- Housing and grip of a one-hand air saw; 6,000 a year. Datum: nose end and main axis (x back, z up).
- Nose liner: 22.9 mm round; flange 27.9 mm with flats 25.6 apart, x 38 to 41, pushed forward, must not turn.
- Sliding motor, 31.8 mm round, between two 32.4 x 15 mm buffers pressed in at x 41 and 128.5.
- Valve unit, 33.9 mm round, from x 143.5; its 14.9 mm cap enters from below at x 156.
- These go in from the rear, ahead of a DIN 472 ring for 34 mm, rear face x 203.9. Exhaust leaves there.
- Lever, 16 mm wide, on a 3 x 22 spring pin at x 177, z -24.7: up to 250 N at the pin, 180 N on the underside.
- Two 3 mm guide legs, y ±4.5, z 13.5, reaching x 25; 12 mm clamp disc above, x 9; its M3 screw passes through the housing into a thread in the nose liner.
- Key access from both sides at x 14.5.
- Grip within 45 mm across. Oil, damp, dust.

The housing must be light, oil-proof and full of side openings, so I mould it in PA6-GF30; 6,000 a year repays the tool. Draft would spoil the long fits, so the core leaves a little stock, which is bored out to 23, 32 and 34 mm. Behind the nose the core's rounded corners stay outside the bores and keep the wall even.

The grip is 39.5 mm across. That leaves 3.75 mm of wall beside the motor and 2.75 mm beside the valve unit, less 0.7 mm under the grip grooves. The ring groove leaves 1.9 mm.

The flange seat has flats 25.8 mm apart, which stop the nose liner turning. Two lugs about 2.6 mm thick carry the lever pin: 250 N / (2 x 2.6 x 3) = 16 MPa, against some 100 MPa that damp PA6-GF30 bears. Slots of 25 x 7.5 mm let the key in from each side, and a ridge on top holds the 3.2 mm guide holes.

The model, in FreeCAD:

```python
"""Body."""

import FreeCAD as App
import Part
from FreeCAD import Vector
from math import atan2, cos, radians, sin, sqrt, tan

BODY_L, GRIP = 206.5, 39.5
GRIP_HALF = GRIP / 2
CROWN_R, CORNER_R, DRAFT = 32, 10, 0.6  # the grip's section is a bulged square
GRIP_ROWS = [(36, 16), (37, 17.7), (39, 18.4), (45, 18.7), (46, 19.4), (47.5, GRIP_HALF), (BODY_L, GRIP_HALF)]  # x, half size
NOSE_ROWS = [(0, 13.2, 8.5, 16.5, 26.5), (39, 17.3, 13.5, 18.2, 34.5)]  # x, radius, ridge's half width and top, width over the beads
BEAD_Z, BEAD_H = 7.5, 4.5
CHIN = [(-0.3, -4), (1, -11, 10), (4, -15), (-2, -15)]
WINDOW_X, WINDOW_L, WINDOW_W = 14.5, 25, 7.5  # the far side mirrors the near one
GROOVE_X, GROOVE_PITCH, GROOVES = 96, 6.2, 11
GROOVE_D, GROOVE_DEPTH, PANEL_Z = 2.2, 0.7, -10
PANEL = [(84, 22), (84, 14, 5), (91, PANEL_Z, 5), (164.5, PANEL_Z, 5), (169.5, 14, 5), (169.5, 22)]
BANDS_X, BAND_W, BAND_DEPTH = (50, 191), 3, 0.4
BADGE_X, BADGE_D, FIELD_DEPTH = 67.5, 21, 0.6
TOP_FIELD_X, TOP_FIELD, REAR_FIELD_X, REAR_FIELD = 63, (12, 6), 198.5, (5.5, 22.5)
LUG = [(165.5, -17), (168.5, -27, 6), (181.5, -32.5, 7), (187.5, -17)]
LUG_W, LUG_GAP, LUG_FLOOR = 22, 16.6, -20
ROOM_HALF, NOSE_BORE_L = (14.9, 16.7), 22  # the cored room at its two ends
RIDGE_HOLLOWS = [(17, 1.6, 13.5), (27, 8.5, 14)]  # x, half width, top
NOSE_BORE, MOTOR_BORE, CASE_BORE = 23, 32, 34
RING_D, RING_T, RING_GROOVE_W = 35.7, 1.5, 1.6  # DIN 472 for a bore of 34
NOSE_LINER_X, NOSE_LINER_L, FLANGE_D, FLANGE_T, FLANGE_FLATS = 3, 35, 28, 3, 25.6  # the flats key it in the body
FLOAT_FRONT, FLOAT_REAR = 5.5, 3  # free float, up to the buffers
BUFFER_L = 15
LIP_L = 2.5
HEAD_T = 4.5
GASKET_T = 0.5
CYLINDER_L = 30
CHEST_L = 11
PLATE_T = 2.5
ADAPTOR_NOSE = 4
ADAPTOR_T = 9
FRONT_SPRING_L, REAR_SPRING_L = BUFFER_L + FLOAT_FRONT + LIP_L, BUFFER_L + FLOAT_REAR
SPRING_X = NOSE_LINER_X + NOSE_LINER_L + FLANGE_T
HEAD_X = SPRING_X + FRONT_SPRING_L
CYLINDER_X = HEAD_X + HEAD_T + GASKET_T
CHEST_X = CYLINDER_X + CYLINDER_L
ADAPTOR_X = CHEST_X + CHEST_L + PLATE_T
MOTOR_END = ADAPTOR_X + ADAPTOR_NOSE + ADAPTOR_T
VALVE_X = 156
CASE_L = 47.5
INLET_FLANGE_T = 1.5
CAP_HOLE = 15.5
FELT_T = 8
GRILLE_T = 1.9
CASE_X = MOTOR_END + REAR_SPRING_L
CASE_BORE_X = CASE_X - 0.5  # the rear spring holds the case back against the retaining ring
INLET_X = CASE_X + CASE_L
FELT_X = INLET_X + INLET_FLANGE_T
RING_X = FELT_X + FELT_T + GRILLE_T
PIVOT_X = 177
PIVOT_Z = -24.7
PIVOT_D = 3
LEG_Z = 13.5
LEG_Y = 4.5
LEG_HOLE_D = 3.2
LEG_HOLE_L = 25
CLAMP_X = 9
CLAMP_BODY_HOLE = 3.8
SPACER_D = 12


def drilled(start, along, d, depth):
    return Part.makeCylinder(d / 2, depth, Vector(*start), Vector(*along))


def draft_inset(depth):
    """How far a drafted side has come in at this depth."""
    return depth * tan(radians(DRAFT))


def outline(corners, y=0, inset=0):
    """A polygon across the Y axis; a corner's third number is its radius."""
    points = [Vector(corner[0], y, corner[1]) for corner in corners]
    turns = []
    for k, corner in enumerate(corners):
        before = (points[k - 1] - points[k]).normalize()
        after = (points[(k + 1) % len(points)] - points[k]).normalize()
        inward = (before + after).normalize()
        half_angle = before.getAngle(after) / 2
        point = points[k] + inward * (inset / sin(half_angle))
        radius = corner[2] - inset if len(corner) == 3 else 0
        reach = radius / tan(half_angle)
        middle = point + inward * (radius / sin(half_angle) - radius)
        turns.append((point + before * reach, middle, point + after * reach))
    edges = []
    for k, (start, middle, end) in enumerate(turns):
        edges.append(Part.LineSegment(turns[k - 1][2], start).toShape())
        if len(corners[k]) == 3:
            edges.append(Part.Arc(start, middle, end).toShape())
    return Part.Wire(edges)


def rectangle(x, z, size, *radius):
    """The corners of a rectangle, for an outline."""
    w, h = size[0] / 2, size[1] / 2
    return [(x + i * w, z + j * h, *radius) for i, j in ((-1, -1), (1, -1), (1, 1), (-1, 1))]


def slot(centre, along, length, width):
    """A slot across the X or Y axis, its length along the given direction."""
    reach, tip, side = along * ((length - width) / 2), along * (width / 2), Vector(0, 0, width / 2)
    a, b = centre - reach, centre + reach
    return Part.Wire([
        Part.LineSegment(a - side, b - side).toShape(),
        Part.Arc(b - side, b + tip, b + side).toShape(),
        Part.LineSegment(b + side, a + side).toShape(),
        Part.Arc(a + side, a - tip, a - side).toShape(),
    ])


def circle(centre, normal, radius):
    return Part.Wire([Part.makeCircle(radius, centre, normal)])


def lofted(sections):
    return Part.makeLoft(sections, True, True)


def grip_section(x, half):
    inset, centre = GRIP_HALF - half, CROWN_R - GRIP_HALF
    reach = CROWN_R - CORNER_R
    c = (sqrt(2 * reach ** 2 - centre ** 2) - centre) / 2  # the corner arcs' centres are at (+-c, +-c)
    a, b = (CROWN_R - inset) * (c + centre) / reach - centre, (CROWN_R - inset) * c / reach
    m = c + (CORNER_R - inset) / sqrt(2)
    points = [Vector(x, y, z) for y, z in (
        (a, -b), (half, 0),
        (a, b), (m, m),
        (b, a), (0, half),
        (-b, a), (-m, m),
        (-a, b), (-half, 0),
        (-a, -b), (-m, -m),
        (-b, -a), (0, -half),
        (b, -a), (m, -m),
        (a, -b),
    )]
    return Part.Wire([Part.Arc(*points[k:k + 3]).toShape() for k in range(0, 16, 2)])


def ridge_section(x, half, top):
    radius, centre = half / 3.5, top - CROWN_R
    side = centre + sqrt((CROWN_R - radius) ** 2 - (half - radius) ** 2)
    scale = CROWN_R / (CROWN_R - radius)
    a, b = scale * (half - radius), centre + scale * (side - centre)
    turn = atan2(side - centre, half - radius) / 2
    m, n = half - radius + radius * cos(turn), side + radius * sin(turn)
    p = [Vector(x, y, z) for y, z in (
        (-half, 0), (half, 0), (half, side), (m, n), (a, b), (0, top), (-a, b), (-m, n), (-half, side),
    )]
    return Part.Wire([
        Part.LineSegment(p[0], p[1]).toShape(),
        Part.LineSegment(p[1], p[2]).toShape(),
        Part.Arc(p[2], p[3], p[4]).toShape(),
        Part.Arc(p[4], p[5], p[6]).toShape(),
        Part.Arc(p[6], p[7], p[8]).toShape(),
        Part.LineSegment(p[8], p[0]).toShape(),
    ])


def grip_bar(half):
    return Part.Face(grip_section(0, half)).extrude(Vector(BODY_L, 0, 0))


def wire_along(edges, d):
    path = Part.Wire(Part.sortEdges(edges)[0])
    start, first = path.OrderedVertexes[0].Point, path.OrderedEdges[0]
    tangent = first.tangentAt(first.Curve.parameter(start))
    return path.makePipeShell([circle(start, tangent, d / 2)], True, False)


def grip_grooves():
    """The round groove that frames the grip panel, and the cross grooves inside it."""
    groove_half = GRIP_HALF + GROOVE_D / 2 - GROOVE_DEPTH
    # The panel runs 1 mm past the middle plane, where its frame is then trimmed
    panel = grip_bar(groove_half).common(Part.Face(outline(PANEL, -1)).extrude(Vector(0, GRIP, 0)))
    # The panel's rim on the skin: its curved edges off the middle plane, and the straight one below
    rim = [edge for edge in panel.Edges if not isinstance(edge.Curve, Part.Line) and edge.CenterOfMass.y > 0.1]
    sill = max((edge for edge in panel.Edges if isinstance(edge.Curve, Part.Line)), key=lambda edge: edge.CenterOfMass.y)
    frame = wire_along([*rim, sill], GROOVE_D)
    frame = frame.common(Part.makeBox(BODY_L, GRIP, 2 * GRIP, Vector(0, 0, -GRIP)))
    # The frame's rear end is slightly oblique, which leaves a thin wedge between the two sides
    along, up = Vector(0.04175, 0, -0.00496).normalize(), Vector(0.00496, 0, 0.04175).normalize()
    tip = Vector(PANEL[-1][0], 0, groove_half) - up * GROOVE_D
    back, spread = tip + along * GROOVE_D, Vector(0, 0.04208 * GROOVE_D, 0)
    web = Part.Face(Part.makePolygon([tip, back - spread, back + spread, tip])).extrude(up * (2 * GROOVE_D))
    frame = frame.cut(web)
    upper = grip_section(0, groove_half).common(Part.makeBox(2, 2 * GRIP, GRIP, Vector(-1, -GRIP, PANEL_Z)))
    arch = wire_along(upper.Edges, GROOVE_D - 0.1)
    arches = [arch.translated(Vector(GROOVE_X + k * GROOVE_PITCH, 0, 0)) for k in range(GROOVES)]
    return [frame, frame.mirror(Vector(0, 0, 0), Vector(0, 1, 0)), *arches]


def body_outside():
    bands = [(x + way * (BAND_W / 2 - sunk), GRIP_HALF - sunk) for x in BANDS_X for way in (-1, 1) for sunk in (0, BAND_DEPTH)]
    # Each field narrows from both sides towards the middle plane
    reach = GRIP_HALF + 1
    field_rows = [(-reach, 0), (0, draft_inset(reach)), (reach, 0)]
    rear_field = lofted([outline(rectangle(REAR_FIELD_X, 0, REAR_FIELD, 1), y, inset) for y, inset in field_rows])
    badge = lofted([circle(Vector(BADGE_X, y, 0), Vector(0, 1, 0), BADGE_D / 2 - inset) for y, inset in field_rows])
    top_field = lofted([outline(rectangle(TOP_FIELD_X, GRIP_HALF, TOP_FIELD), y, inset) for y, inset in field_rows])
    fields = rear_field.fuse([badge, top_field]).cut(grip_bar(GRIP_HALF - FIELD_DEPTH))

    body = lofted([grip_section(*row) for row in sorted(GRIP_ROWS + bands)])
    rear = max(body.Faces, key=lambda face: face.CenterOfMass.x)
    body = body.makeFillet(1.8, rear.Edges).cut(fields)
    rims = [edge for face in body.Faces for rim in face.Wires if not rim.isSame(face.OuterWire) for edge in rim.Edges]
    body = body.makeChamfer(FIELD_DEPTH - 0.1, rims)

    body = body.fuse([
        lofted([circle(Vector(x, 0, 0), Vector(1, 0, 0), radius) for x, radius, *_ in NOSE_ROWS]),
        lofted([ridge_section(x, half, top) for x, _, half, top, _ in NOSE_ROWS]),
        lofted([slot(Vector(x, 0, BEAD_Z), Vector(0, 1, 0), beads, BEAD_H) for x, *_, beads in NOSE_ROWS]),
    ])
    body = body.cut(Part.Face(outline(CHIN, -GRIP_HALF)).extrude(Vector(0, GRIP, 0))).removeSplitter()
    # The outer rim of the front and the chin, without the edges between their faces
    front = [edge for face in body.Faces if face.BoundBox.XMax < 5 for edge in face.Edges]
    body = body.makeFillet(0.6, [edge for edge in front if sum(edge.isSame(other) for other in front) == 1])

    lug_inset = draft_inset(LUG_W / 2)
    lug = lofted([outline(LUG, y, inset) for y, inset in ((-LUG_W / 2, lug_inset), (0, 0), (LUG_W / 2, lug_inset))])
    return body.fuse(lug).cut(grip_grooves())


def body_room():
    # The cored inside: its corners keep the wall even, and its four flats are bored to lands
    profile = [(0, 0), (0, NOSE_BORE / 2 - 0.3), (NOSE_BORE_L, NOSE_BORE / 2 - 0.1), (SPRING_X - FLANGE_T, FLANGE_D / 2 - 1.2),
               (SPRING_X - FLANGE_T, FLANGE_D / 2 + 0.15), (SPRING_X, FLANGE_D / 2 + 0.2), (SPRING_X, 0), (0, 0)]
    nose = Part.Face(Part.makePolygon([Vector(x, 0, z) for x, z in profile])).revolve(Vector(0, 0, 0), Vector(1, 0, 0), 360)
    rear_half = (FLANGE_FLATS + 0.2) / 2
    front_half = rear_half - draft_inset(SPRING_X)
    flats = [(0, -front_half), (SPRING_X, -rear_half), (SPRING_X, rear_half), (0, front_half), (0, -front_half)]
    flats = Part.Face(Part.makePolygon([Vector(x, y, -CASE_BORE / 2) for x, y in flats])).extrude(Vector(0, 0, CASE_BORE))
    room = nose.common(flats).fuse(lofted([grip_section(SPRING_X, ROOM_HALF[0]), grip_section(BODY_L, ROOM_HALF[1])]))
    for x, half, top in RIDGE_HOLLOWS:
        room = room.fuse(lofted([ridge_section(x, half, top), ridge_section(SPRING_X, 1.25 * half, top + 0.8)]))
    return room


def body_pockets():
    """The nose's windows, the gap between the lever's lugs and the seat of the guide spacer."""
    windows = lofted([
        slot(Vector(WINDOW_X, y, 0), Vector(1, 0, 0), WINDOW_L - 2 * inset, WINDOW_W - 2 * inset)
        for y, inset in ((-GRIP_HALF, 0), (0, draft_inset(GRIP_HALF)), (GRIP_HALF, 0))
    ])
    top_half = LUG_GAP / 2
    low_half = top_half + draft_inset(15)
    gap = [(-low_half, LUG_FLOOR - 15), (low_half, LUG_FLOOR - 15), (top_half, LUG_FLOOR), (-top_half, LUG_FLOOR), (-low_half, LUG_FLOOR - 15)]
    gap = Part.Face(Part.makePolygon([Vector(PIVOT_X - 13, y, z) for y, z in gap])).extrude(Vector(26, 0, 0))
    seat = Part.makeCone(SPACER_D / 2 + 0.3, SPACER_D / 2 + 0.4, 5, Vector(CLAMP_X, 0, LEG_Z), Vector(0, 0, 1))
    return windows, gap, seat


body = body_outside()
for hollow in (body_room(), *body_pockets()):
    body = body.cut(hollow)

for x, d, length in (
    (0, NOSE_BORE, SPRING_X),
    (SPRING_X, MOTOR_BORE, CASE_BORE_X - SPRING_X),
    (CASE_BORE_X, CASE_BORE, BODY_L - CASE_BORE_X),
    (RING_X + RING_T - RING_GROOVE_W, RING_D, RING_GROOVE_W),
):
    body = body.cut(drilled((x, 0, 0), (1, 0, 0), d, length))

for y in (-LEG_Y, LEG_Y):
    body = body.cut(drilled((0, y, LEG_Z), (1, 0, 0), LEG_HOLE_D, LEG_HOLE_L))
    body = body.cut(Part.makeCone(LEG_HOLE_D / 2, 0, 0.3 * LEG_HOLE_D, Vector(LEG_HOLE_L, y, LEG_Z), Vector(1, 0, 0)))

body = body.cut(drilled((CLAMP_X, 0, 0), (0, 0, 1), CLAMP_BODY_HOLE, GRIP_HALF))
body = body.cut(drilled((VALVE_X, 0, 0), (0, 0, -1), CAP_HOLE, GRIP_HALF + 1))
body = body.cut(drilled((PIVOT_X, -GRIP, PIVOT_Z), (0, 1, 0), PIVOT_D, 2 * GRIP))

result = body.removeSplitter()
Part.show(result)
```
